A 200 mm opening in the flat rear plate of a robot's spring counterbalance must be kept closed against foam dust and fingers, and opened whenever a fitter has to put a jack on the piston behind it. The plate has four M8 threads at ±85 and ±90 mm from the opening's centre, and the nuts of four tie rods come in to 156 mm radius. No load acts on the cover beyond a knock or a hand leaning on it; the yearly need is 300.

A flat disc on a flat plate is all that the opening needs. At 286 mm across it overlaps the opening by 43 mm all round and stays 13 mm clear of the tie rods' nuts, so it comes off without touching them.

The screws stand at 124 mm radius. That leaves 19 mm of sheet outside each hole's centre, enough to keep the rim down between the screws. The four 9 mm holes let the M8 screws find their threads easily.

S235 sheet 3 mm thick stands up to knocks and a leaning hand, where thin sheet would dent into the opening.

Disc and holes are cut in one pass. The edges are tumbled, because the cap is handled at each service, and it is powder-coated.

The model, in CadQuery:

```python
"""Balancer end cap."""

import cadquery as cq

CLEARANCE = {3: 3.4, 4: 4.5, 5: 5.5, 6: 6.6, 8: 9, 10: 11, 12: 13.5, 16: 17.5, 20: 22, 24: 26}  # ISO 273
CAP_D = 286
CAP = 3
CAP_SCREWS = (170, 180)


def corners(long, wide):
    return [(long / 2, wide / 2), (-long / 2, wide / 2), (-long / 2, -wide / 2), (long / 2, -wide / 2)]


cap = (
    cq.Workplane("XY")
    .circle(CAP_D / 2)
    .pushPoints(corners(*CAP_SCREWS))
    .circle(CLEARANCE[8] / 2)
    .extrude(CAP)
)

result = cap
```
